This link joins a robot's upper arm to its forearm and houses the forearm's roll drive.

Datum: the elbow axis is y, the arm's mid-plane y = 0, the forearm points to +z.

- Elbow reducer: output Ø54 at y = 15.5, twelve M3 on Ø40, dowel Ø4 at x = −20. Body Ø64, to y = 18.5; the heads of its flange screws, on Ø74, reach in to y = 25.5, and a fixed shroud Ø93 to y = 28.
- Support bearing: 52 outside, 7 wide, outer face at y = −40.
- Near the axis the link turns between cheeks 84 apart.
- Roll reducer: axis x = −50, flange Ø74 seated at z = 63, body Ø54, eight M3 on Ø64. The forearm's rear face turns at z = 77.
- Roll motor: 40 square, 70 long, axis x = −72, y = −26, face z = 22. It enters from −y after the wiring. Its bracket takes two M4 at y = −48, z = 46, x = −78 and −60. It drives the roll reducer by a 6 mm belt, which is slipped on from −z over a Ø37 pulley at z = 27.5 to 36.
- Wires pass from the elbow axis to the roll axis. M4 threads hold their tie post at x = 0, z = −7 and the earth screw at x = 4, z = 5, both on the elbow reducer's web, and a tie saddle at x = −57, y = 14, z = −46.
- A moulded cover over the motor takes three M3 at y = −45.5: two from −z at x = −82 and −46, one from −x at z = 45.
- Pins Ø3 set the zero of both axes: one enters the −y face at x = 14, z = 40, the other the front at x = −78, y = −32.
- Peak torque 54 N m at the elbow, 18 at the roll axis.
- 1,500 a year, lightweight.

The link has to be a stiff box with a motor, a reducer and wires inside. At 1,500 a year I cast it in A356 in a metal die, round a sand core that forms the hollow. Walls are about 5 mm.

It is 80 mm wide, which leaves 2 mm to each cheek. A 6 mm web takes the elbow reducer's output. At the peak each of its twelve screws carries 54 / (12 × 0.020) = 225 N, and a 2 mm deep pilot centres the joint. A Ø98 recess clears the fixed shroud by 2.5 mm all round. The bearing seat opposite gives the joint its second support.

The −y side has a 56 × 95 mm window. The belt goes in through it first, onto the roll reducer's pulley. The wires are then led through the belt's loop and tied, and the 40 mm motor goes in last. Two bosses beside it carry the motor's bracket.

The seats are cast with stock and machined from three sides.

The model, in build123d:

```python
"""Elbow. J3 is the elbow axis, J4 the roll axis."""

import math
from types import SimpleNamespace as Sizes
from build123d import *

UPPER_ARM = 230
ELBOW_OFFSET = 50
DRAFT, STOCK, LEAD = 1.5, 1.5, 0.5  # draft in degrees, machining stock on castings, lead-in chamfer
SEAT_PRESS = 0.02
CLEAR = {2.5: 2.9, 3: 3.4, 4: 4.5, 5: 5.5, 6: 6.6, 8: 9}
DOWEL = Sizes(d=4, deep=4, play=0.04)  # clocks each link on its reducer's output; the play comes off its head
UNIT_17 = Sizes(size=17, flange=84, thick=7, circle=74, count=12, body=64, depth=28.5, face=20, end=35.5, bore=19, shaft=24,
                output=54, out_circle=40, out_count=12, out_screw=3, out_deep=4.5, hub=32, hub_circle=25.5, grams=(680, 200, 105))
UNIT_14 = Sizes(size=14, flange=74, thick=7, circle=64, count=8, body=54, depth=26, face=19, end=32.5, bore=14, shaft=18,
                output=45, out_circle=34, out_count=8, out_screw=3, out_deep=4.5, hub=27, hub_circle=20.5, grams=(483, 142, 74))
OUTPUT_PILOT = 2
ORIGIN = Sizes(d=3, deep=5, in_wall=3.5, j3=150, at={1: (52, 0), 2: (0, -45), 3: (14, 40), 4: (-28, -32), 5: (25, 19.5)})
J3_BEARING = (40, 52, 7)
ARM = Sizes(gap=42, floor=47, rim=54, width=82, wall=3.5, belts=71, seats={2: 38.5, 3: 35.5}, shrouds={2: (110, 98, 24), 3: (93, 86, 28)},
            motors={2: (1.5, 89.5), 3: (-40, 121)}, motor_plate=3, motor_ears=31,
            near=[(0, 0, 57), (226, 190, -200), (0, UPPER_ARM, 26), (-44, 168, -18), (-54, 134, 16)],
            far=[(0, 0, 57), (57, 162, -35), (0, UPPER_ARM, 48), (-50, 186, 20), (-54.5, 134, 16)],
            box=[(1, 63, 10), (27, 78.5, 10), (7, 140, 10), (-54, 134, 16), (-56, 95, 10)], box_wall=5.5,
            motor_window=[(18, 72, 5), (18, 107, 5), (-10, 120, -8), (-23, 138, 5), (-56, 138, 5), (-56, 104, 5), (-28, 91, -8), (-15, 72, 5)],
            wire_window=[(15, 102, 6), (15, 115, 6), (8, 128, -7), (-6, 129, 6), (-10, 142, -7), (-24, 137, 6), (-34, 137, 6), (-34, 102, 6)],
            screws=[(6, 140), (-10, 142), (-50, 91), (28.5, 80)], jacks=[(-2, 142), (-28, 78)],
            near_screws=[(-50, 80), (30, 66), (9, 127), (-15, 181)], far_screws=[(-47, 48), (32, 44), (8, 146), (-54, 186), (0, -48)],
            posts=[(-10, 62), (2, 158)], earth=(-32, 60), j2_stops=(18, -12), stop=(-50, 22), fold_stop=(12, 20),
            stop_pad=[(-58, 91, 4), (-27, 74, 4)], stop_pad_end=20, box_floor=66.5,
            fold_rib=[(19.5, 159.5, 2), (-3.5, 173, 2), (-12, 147.5, 2), (9, 147.5, 2), (11, 152, -2.5)], fold_rib_end=5)  # the upper arm; only the seat of its J3 reducer is used here
COVER = Sizes(wall=2.2, edge=7, well=7, floor=2)
ELBOW = Sizes(half=40, front=75, seat=63, web=6, cup=47, wall=5, cover_top=58, cover_hole=4, earth=(4, 5), taps=[(-12, -47), (-12, 68)], post=(-57, -46), post_face=14,
              post_seat=20, front_tap=(30, 14), outline=[(0, 0, 42), (-14, 70, 8), (-92, 70, 8), (-88, -60, 12), (-38, -60, 12)],
              cover=(-98, -30, -70, 60), window=(-94, -38, -58, 37), recesses=[(68, 17.5), (98, 24.5)],
              motor=(-72, -26), motor_face=22, bracket=2, bosses=[(-78, 46), (-60, 46)], boss_top=48, lugs=(-82, -46), top_lug=45, lug_screw=45.5)
CENTRE = [(0, 0)]
UP, DOWN = (Align.CENTER, Align.CENTER, Align.MIN), (Align.CENTER, Align.CENTER, Align.MAX)


def bolt_circle(d, count, start=None, centre=(0, 0)):
    """Points on a circle; the first lies half a step off the u axis unless start is given."""
    turns = [math.radians((180 / count if start is None else start) + 360 * k / count) for k in range(count)]
    return [(centre[0] + d / 2 * math.cos(t), centre[1] + d / 2 * math.sin(t)) for t in turns]


def rounded(u0, u1, v0, v1, r):
    return [(u1 - r, v0 + r, r), (u1 - r, v1 - r, r), (u0 + r, v1 - r, r), (u0 + r, v0 + r, r)]


def spots(way, level, points=CENTRE):
    """Places on the face that looks toward way ("+y") at that level; points are given on the other two axes."""
    k = "xyz".index(way[1])
    normal = [float(way[0] + "1") * (i == k) for i in range(3)]
    return [Location(Plane((*p[:k], level, *p[k:]), (0, 1, 0) if k == 0 else (1, 0, 0), normal)) for p in points]


def spot(way, level, point=(0, 0)):
    return spots(way, level, [point])[0]


def outline(corners, inset=0.0):
    """The sketch of an outline, set in by inset."""
    corners = [(Vector(u, v), r - inset) for u, v, r in corners]
    with BuildSketch() as sketch:
        if len(corners) == 1:
            with Locations(corners[0][0]):
                Circle(corners[0][1])
        else:
            pairs = list(zip(corners, corners[1:] + corners[:1]))
            normals = [math.atan2((b - a).Y, (b - a).X) - math.acos((ra - rb) / (b - a).length) for (a, ra), (b, rb) in pairs]
            with BuildLine():
                for k, ((a, ra), (b, rb)) in enumerate(pairs):
                    first, last = normals[k - 1], normals[k]
                    sweep = (last - first) % math.tau if ra > 0 else -((first - last) % math.tau)
                    ways = [Vector(math.cos(t), math.sin(t)) for t in (first, first + sweep / 2, last)]
                    ThreePointArc(*[a + way * ra for way in ways])
                    Line(a + ways[2] * ra, b + ways[2] * rb)
            make_face()
    return sketch.sketch


def slab(corners, axis, start, end, inset=0.0, taper=DRAFT, edge=0.0):
    """An outline extruded along "y" or "z", narrowing by taper toward its end, where the edge is rounded."""
    plane = Plane.XZ.offset(-start) if axis == "y" else Plane.XY.offset(start)
    way = Vector(0, axis == "y", axis == "z") * math.copysign(1, end - start)
    section = plane * outline(corners, inset)
    with BuildPart() as part:
        extrude(section, amount=abs(end - start), dir=way)
        if taper:
            draft([f for f in part.faces() if abs(f.normal_at().dot(way)) < 0.5], Plane(plane.origin, z_dir=way), taper)
        if edge:
            fillet(part.faces().sort_by(Axis((0, 0, 0), way))[-1].edges(), edge)
    return part.part


def bosses(points, d, axis, start, end, taper=DRAFT):
    return [slab([(*p, d / 2)], axis, start, end, taper=taper) for p in points]


def holes(places, d, depth):
    with Locations(*places):
        Cylinder(d / 2, depth, align=DOWN, mode=Mode.SUBTRACT)


def spot_faces(places, d, height):
    with Locations(*places):
        Cylinder(d / 2, height, align=UP, mode=Mode.SUBTRACT)


def seat(place, d, depth):
    """A bore with a lead-in."""
    holes([place], d, depth)
    with Locations(place):
        Cone(d / 2, d / 2 + LEAD, LEAD, align=DOWN, mode=Mode.SUBTRACT)


def origin_hole(way, level, point, depth=ORIGIN.deep):
    holes([spot(way, level, point)], ORIGIN.d, depth)


def dowel_point(unit):
    """On a hollow unit's output, between two screws."""
    return -unit.out_circle / 2, 0


def face_off(way, level):
    split(bisect_by=Plane(spot(way, level)), keep=Keep.BOTTOM)


J3_FACE = ARM.seats[3] - UNIT_17.face
SHOULDER_POST = (0, -7)  # the wires are tied to a post here; its screw ends over the bore of the J3 reducer's hollow shaft
REGISTER = 4  # a hole through the web on the J3 axis, reamed with the output's pilot; the bearing seat opposite is bored true to it
J4_AXIS = (-ELBOW_OFFSET, 0)
J4_ORIGIN = (ORIGIN.at[4][0] - ELBOW_OFFSET, ORIGIN.at[4][1])
J4_BELT_ROOM = (40, 47)  # round the pulley, and behind it for slipping the belt on
ELBOW_COVER = rounded(*ELBOW.cover, 10)


def elbow_cover_screws():
    """On the sloping wall of the motor's cover: two on its -z side, one on its -x side."""
    slope = (ELBOW.lug_screw - ELBOW.half) * math.tan(math.radians(DRAFT))
    behind = [p * Rot(-DRAFT, 0, 0) for p in spots("-z", ELBOW.cover[2] + slope, [(x, -ELBOW.lug_screw) for x in ELBOW.lugs])]
    return behind + [spot("-x", ELBOW.cover[0] + slope, (-ELBOW.lug_screw, ELBOW.top_lug)) * Rot(0, -DRAFT, 0)]


def elbow_front_tap():
    """On the sloping face between J3 and the forearm."""
    (_, _, r), (x, z, corner) = ELBOW.outline[:2]
    normal = math.atan2(z, x) - math.acos((r - corner) / math.hypot(x, z))
    return Rot(0, -math.degrees(normal), 0) * Pos(r, 0, 0) * Rot(0, 0, DRAFT) * spot("+x", 0, ELBOW.front_tap[::-1])


def elbow_casting():
    e = ELBOW
    with BuildPart() as lugs:
        for x in e.lugs:
            add(slab(rounded(x - 6, x + 6, -72, -60, 2), "y", 1 - e.half, -e.half - 10))
        add(slab(rounded(-100, -88, e.top_lug - 6, e.top_lug + 6, 2), "y", 1 - e.half, -e.half - 10))
        add(slab(ELBOW_COVER, "y", -e.half, -e.half - 10, COVER.wall, edge=1.5), mode=Mode.INTERSECT)
    with BuildPart() as casting:
        add(slab(e.outline, "y", 0, e.half, edge=5))
        add(slab(e.outline, "y", 0, -e.half, edge=1))
        for d, level in e.recesses:  # room for the J3 reducer
            add(bosses(CENTRE, d - 2, "y", e.half + 1, level + STOCK), mode=Mode.SUBTRACT)
        add(bosses(e.bosses, 12, "y", 1 - e.half, -e.boss_top - STOCK))
        add(lugs.part)
    return casting.part


def elbow_core():
    e, inner = ELBOW, ELBOW.half - ELBOW.wall
    with BuildPart() as core:
        add(slab(e.outline, "y", -inner, inner, inset=e.wall + 0.5, taper=0, edge=2))
        face_off("+z", e.seat - 10)
        add(bosses(CENTRE, e.recesses[0][0] + 4, "y", J3_FACE - e.web - STOCK, e.half, taper=0), mode=Mode.SUBTRACT)
        add(bosses(CENTRE, e.recesses[1][0] + 9, "y", e.recesses[1][1] - e.wall - 2.5, e.half, taper=0), mode=Mode.SUBTRACT)
        add(bosses(CENTRE, J3_BEARING[1] + 9, "y", -e.half, 11 - e.half, taper=0), mode=Mode.SUBTRACT)
        add(slab([(*e.post, 6.5), (e.post[0] + 17, e.post[1] + 14, 4)], "y", e.post_face - STOCK, e.half, taper=0), mode=Mode.SUBTRACT)  # the rib of J4's tie saddle
        add(bosses(CENTRE, e.cup + 1, "y", -e.half - 25, 0, taper=0))
        add(slab(rounded(*e.window, 5), "y", -e.half - 25, 0, taper=0))
        add(bosses([J4_AXIS], UNIT_14.body - 4, "z", 34, e.front, taper=0))
        add(bosses([J4_AXIS], UNIT_14.flange - 3, "z", e.seat + STOCK, e.front + 25, taper=0))
    return core.part


e = ELBOW
with BuildPart() as elbow:
    add(elbow_casting())
    add(elbow_core(), mode=Mode.SUBTRACT)
    face_off("+z", e.front)
    spot_faces(spots("+z", e.seat, [J4_AXIS]), UNIT_14.flange + 1, 20)
    seat(spot("+z", e.seat, J4_AXIS), UNIT_14.body, UNIT_14.depth + 1)
    holes(spots("+z", e.seat, [J4_AXIS]), *J4_BELT_ROOM)
    holes(spots("+z", e.seat, bolt_circle(UNIT_14.circle, UNIT_14.count, centre=J4_AXIS)), 3, 7)
    for d, level in e.recesses:
        spot_faces(spots("+y", level), d, e.half)
    seat(spot("+y", J3_FACE + OUTPUT_PILOT), UNIT_17.output, OUTPUT_PILOT)
    spot_faces(spots("-y", J3_FACE - e.web), e.cup, 3)
    holes(spots("+y", J3_FACE, bolt_circle(UNIT_17.out_circle, UNIT_17.out_count)), CLEAR[3], e.web)
    holes(spots("+y", J3_FACE, [SHOULDER_POST, e.earth]), 4, e.web)
    holes([spot("+y", J3_FACE, dowel_point(UNIT_17))], DOWEL.d, e.web)
    holes(spots("+y", J3_FACE), REGISTER, e.web)
    spot_faces([spot("-y", e.post_face, e.post)], e.post_seat, 3)
    holes([spot("-y", e.post_face, e.post)], 4, 9)
    holes(spots("-y", -e.half, e.taps) + [elbow_front_tap()], 3, 8)  # threads for the user's fittings
    origin_hole("-y", -e.half, ORIGIN.at[3], ORIGIN.in_wall)
    origin_hole("+z", e.front, J4_ORIGIN)
    seat(spot("-y", -e.half), J3_BEARING[1] - SEAT_PRESS, J3_BEARING[2])
    spot_faces(spots("-y", -e.boss_top, e.bosses), 14, 3)
    holes(spots("-y", -e.boss_top, e.bosses), 4, 9)
    for place in elbow_cover_screws():
        holes([place], 3, 13)

result = elbow.part
```
